- Back case of a walking exoskeleton: holds the controller and spare wire, joins the frame's beam to the battery.
- Datum: middle of the lid's lower edge, on its rear face; x across, y up, z rearward.
- Lid: closes an area 160 mm wide and 78 high, 141 wide at the top, with 1.5 mm foam on its rear face. Eight 3.4 mm holes for 2.9 mm tapping screws: x ±71, y 9; x ±43.5, y 7; x ±63.5 and ±40, y 63. A 3 mm drain hole at x 0, y 51.
- Beam: lies on a plane through y 63.2, z 10.1, its top leaning 30° forward. M3 threads at x ±26 and ±54; wire opening 28 x 13.
- Board: 76 x 42, rear face at z 9.3, centre y 25, holes at x ±20 and 17.5 above and below centre.
- Battery, 0.4 kg: front face at z 15.5; posts 12 x 7 x 12 long at x ±57.5, y 9; contact block 22 x 7 at y 22.8; 12 mm square windows at x ±84, y 27, z 6.8. Released by hand.
- Wires need slack for 30 mm of travel a side. The beam lets rain in; the board needs IP54.
- Seals: a rubber grommet round each side's wires, for a notch 7.4 mm square at x ±47, y 53.4; a foam frame 33 x 18 x 2 round the contact block; nylon washers under the beam's screws at x ±54.
- 30,000 a year.

The case needs springs, pockets, bosses and a sloping seat in one piece, so it is moulded in PA6-GF30 with 2 mm walls, parted at its rim. The roof follows the beam's 30° plane. Its screw holes run askew to the pull and are drilled afterwards.

A 1.3 mm wall splits the inside. Wire slack lies in the upper bay, where rain may enter, and the board stays dry below. The rim bites 0.5 mm into the lid's foam, and eight bosses stop the lid there.

The battery's posts enter pockets with 0.15 mm of play a side, so they line up the contacts and carry the weight. At each end a 1.6 mm spring arm holds a button that snaps into the battery's window. The case wall stops the arm after 2.2 mm. Over 22 mm of length that is 3 x 1.6 x 2.2 / (2 x 22²) = 1.1% strain, which this nylon stands.

CAD program (CadQuery, mm):

```python
"""Lumbar housing. The brief's datum lies at y 42, z 2 here."""

import math
import cadquery as cq


def sin(degrees):
    return math.sin(math.radians(degrees))


def cos(degrees):
    return math.cos(math.radians(degrees))


def tan(degrees):
    return math.tan(math.radians(degrees))


LEFT, RIGHT = -1, 1
SIDES = (LEFT, RIGHT)
SLOPE, TUBE_RISE = 30, 10  # the frame's plane climbs to the back and passes above the hip axis
DRAFT = 1
CLEAR = {1.6: 1.8, 2: 2.2, 2.5: 2.7, 3: 3.4, 4: 4.5}
TUBE_W = 16
TUBE_START, TUBE_FRONT, TUBE_BEND_R, TUBE_BEND, TUBE_REAR = 42, 62, 90, 60, 30
BACK_X = 150
FOLD_REACH = 18
FOLD_S = TUBE_START + TUBE_FRONT + TUBE_BEND_R * sin(TUBE_BEND) + (TUBE_REAR + FOLD_REACH) * cos(TUBE_BEND)
BEAM_HALF = 87
BEAM_PLAY = 0.45
BEAM_LAND = 4.5
BEAM_FRONT = TUBE_W / 2 + BEAM_PLAY + BEAM_LAND
BEAM_WINDOW, BEAM_SCREW_Y, STOP_SCREW_Y = (28, 13), 26, 54
WALL, CASE_DEEP, CASE_CORNER = 2, 17.5, 8
CASE_OUTLINE = [(80, 42), (80, 70), (70.5, 120)]  # one half
CASE_SCREWS = [(side * x, y) for x, y in ((71, 51), (43.5, 49), (63.5, 105), (40, 105)) for side in SIDES]
CASE_BOSS, ROOF_SEAT = 5.8, 3
CASE_RIM = WALL + 1
BAY_X = 47
BAY_Y = 89.5
BAY_WALL = 1.3
BAY_NOTCH, BAY_NOTCH_Y = (7.4, 7.4), 95.4
CATCH_Y = 69
CATCH_W = 8
CATCH_HIGH = 1.8
CATCH_ROOT, CATCH_GAP, CATCH_ARM = 47, 2.2, (1.6, 11)  # the housing's wall stops the arm at 1% of strain
CATCH_X = CASE_OUTLINE[0][0] + CATCH_GAP + CATCH_ARM[0]
GUIDE_AT = (57.5, 51)
GUIDE = (12, 7, 12)
GUIDE_PLAY = 0.15
GUIDE_WALL = 1.4
MAIN_Y = 67
MAIN_Z = 11.3
MAIN_HOLES = [(x, y) for x in (-20, 20) for y in (-17.5, 17.5)]
PACK_HALF = BEAM_HALF
CELL_YS = (54, 75.5)
CONTACT_Y = sum(CELL_YS) / 2
CONTACT_SIZE = (22, 7)
CONTACT_SEAL, CONTACT_SEAT = (33, 18, 2), 1.3  # foam frame round the blades; it also keeps the pack against its catches


def outline(points, radius):
    """A closed polygon, its corners rounded."""
    return cq.Sketch().polygon([*points, points[0]]).vertices().fillet(radius)


def oblong(width, height, radius):
    return cq.Sketch().rect(width, height).vertices().fillet(radius)


def block(at, width, height, radius, deep, taper):
    """A rounded block along z from its middle point at one end, narrower toward the other end."""
    less = abs(deep) * tan(taper)
    end = oblong(width - 2 * less, height - 2 * less, radius - less)
    return (
        cq.Workplane(origin=at)
        .placeSketch(oblong(width, height, radius), end.moved(cq.Location((0, 0, deep))))
        .loft()
    )


def boss(at, d, tip, root, draft=DRAFT):
    """A round boss or cored hole along z: d at its tip, wider toward its root."""
    high = abs(root - tip)
    return cq.Solid.makeCone(d / 2, d / 2 + high * tan(draft), high, cq.Vector(*at, tip), cq.Vector(0, 0, root - tip))


# the sloping face that the beam lies on
ROOF = cq.Plane(
    origin=(
        0,
        (FOLD_S - BEAM_FRONT) * sin(SLOPE) + TUBE_RISE * cos(SLOPE),
        (FOLD_S - BEAM_FRONT) * cos(SLOPE) - TUBE_RISE * sin(SLOPE) - BACK_X,
    ),
    xDir=(1, 0, 0),
    normal=(0, sin(SLOPE), cos(SLOPE)),
)


def case_body(inset=0, rim=CASE_RIM):
    """The housing's outside, or its room."""
    roof = ROOF.origin - ROOF.zDir * inset
    top = CASE_DEEP - inset
    side = [(30, 0), (30, top), *[(roof.y + (roof.z - z) / tan(SLOPE), z) for z in (top, 0)]]
    return (
        cq.Workplane(origin=(0, 0, rim))
        .polyline(CASE_OUTLINE + [(-x, y) for x, y in reversed(CASE_OUTLINE)])
        .close()
        .offset2D(-CASE_CORNER)
        .offset2D(CASE_CORNER - inset)
        .extrude(CASE_DEEP, taper=DRAFT)
        .intersect(cq.Workplane("YZ").polyline(side).close().extrude(PACK_HALF, both=True))
    )


def case_rooms():
    """The board's room and the bay, with a wall between them. Their corners on floor and roof are rounded by half the housing's wall."""
    outer, inner = [
        block((0, BAY_Y + 25, CASE_RIM), 2 * BAY_X + way * BAY_WALL, 50 + way * BAY_WALL, 1.9 + way * BAY_WALL / 2,
              CASE_DEEP, -way * DRAFT * 0.6)
        for way in (1, -1)
    ]
    rooms = case_body(WALL).cut(outer.cut(inner))
    edges = [edge for face in rooms.faces().vals() if face.normalAt().z > 0.5 for edge in face.Edges()]
    corners = [
        edge for edge in edges
        if sum(edge.isSame(other) for other in edges) == 1 and edge.Center().z > CASE_RIM + 0.1
    ]
    rooms = rooms.newObject(corners).fillet(WALL / 2)
    for side in SIDES:
        rooms = rooms.union(
            cq.Workplane("YZ", origin=(side * BAY_X, BAY_NOTCH_Y, CASE_RIM))
            .polyline(bay_notch())
            .close()
            .extrude(BAY_WALL, both=True)
        )
    return rooms


ROOF_SCREWS = [side * y for side in SIDES for y in (BEAM_SCREW_Y, STOP_SCREW_Y)]


def bay_notch():
    """Outline of a notch in the bay's wall, from the rim."""
    half, deep = BAY_NOTCH[0] / 2, BAY_NOTCH[1]
    return [(-half, 0), (half, 0), (half - 0.4, deep - 1.5), (half - 1.9, deep), (1.9 - half, deep), (0.4 - half, deep - 1.5)]


def guide_pocket(side, wall=0):
    more = GUIDE_PLAY + wall
    return block((side * GUIDE_AT[0], GUIDE_AT[1], CASE_DEEP), GUIDE[0] + 2 * more, GUIDE[1] + 2 * more, 2 + more,
                 -GUIDE[2] - 0.3 - wall, 0.7)


def catch_arm():
    """The right end's spring arm with its button: a ramp toward the pack, a square face against it."""
    (thick, deep), wall, end = CATCH_ARM, CASE_OUTLINE[0][0] - WALL, CATCH_Y + CATCH_W / 2 + 0.5
    inner, outer, foot = CATCH_X - thick, CATCH_X, CATCH_ROOT - 2.4
    sections = []
    for z in (0, deep):
        less = z * tan(0.6)
        section = outline(
            [
                (wall - 2 + less, foot + less),
                (outer - less, foot + less),
                (outer - less, end - less),
                (inner + less, end - less),
                (inner + less, CATCH_ROOT - less),
                (wall - 0.5 + less, CATCH_ROOT - less),
            ],
            0.6,
        )
        sections.append(section.moved(cq.Location((0, 0, CASE_RIM + z))))
    arm = cq.Workplane().placeSketch(*sections).loft(ruled=True)

    button = ((0, CATCH_HIGH, CATCH_W), (5, CATCH_HIGH - 0.1, CATCH_W - 0.2), (deep - 1, -0.2, CATCH_W - 0.4))
    sections = [
        oblong(high + 1, width, 0.3).moved(cq.Location((CATCH_X + (high - 1) / 2, CATCH_Y, CASE_RIM + z)))
        for z, high, width in button
    ]
    return arm.union(cq.Workplane().placeSketch(*sections).loft(ruled=True))


def case_moulding():
    part = block((0, CONTACT_Y, CASE_DEEP), CONTACT_SEAL[0] + 6, CONTACT_SEAL[1] + 6, 4, -WALL - CONTACT_SEAT, 15)
    for x in ROOF_SCREWS:
        part = part.union(cq.Solid.makeCone(3.7, 4.9, 1.5, ROOF.toWorldCoords((x, 0, -ROOF_SEAT)), ROOF.zDir))
    for at in CASE_SCREWS:
        part = part.union(boss(at, CASE_BOSS, WALL, CASE_DEEP))
    for x, y in MAIN_HOLES:
        part = part.union(boss((x, MAIN_Y + y), 4.6, MAIN_Z, CASE_DEEP))
    part = part.intersect(case_body(WALL / 2, WALL))
    part = part.union(case_body().cut(case_rooms()))
    for at in CASE_SCREWS:
        part = part.cut(boss(at, 2.2, CASE_DEEP - 1.5 if at[1] < BAY_Y else 10, WALL, 0.5))
    for x, y in MAIN_HOLES:
        part = part.cut(boss((x, MAIN_Y + y), 1.65, CASE_DEEP - 0.8, MAIN_Z, 0.5))
    part = (
        part
        .cut(block((0, ROOF.origin.y, WALL), BEAM_WINDOW[0], BEAM_WINDOW[1] * cos(SLOPE) + 0.5, 4, CASE_DEEP, DRAFT))
        .cut(block((0, CONTACT_Y, MAIN_Z), CONTACT_SIZE[0] + 0.8, CONTACT_SIZE[1] + 0.8, 0.8, 8, DRAFT))
        .cut(block((0, CONTACT_Y, CASE_DEEP), CONTACT_SEAL[0] + 0.8, CONTACT_SEAL[1] + 0.8, 2.4, -CONTACT_SEAT, 3))
    )
    arm = catch_arm()
    part = part.union(arm).union(arm.mirror("YZ"))
    for side in SIDES:
        part = part.union(guide_pocket(side, GUIDE_WALL)).cut(guide_pocket(side))
    return part


screw_holes = (
    cq.Workplane(ROOF)
    .pushPoints([(x, 0) for x in ROOF_SCREWS])
    .circle(CLEAR[3] / 2)
    .extrude(-ROOF_SEAT)
)

result = case_moulding().cut(screw_holes)
```
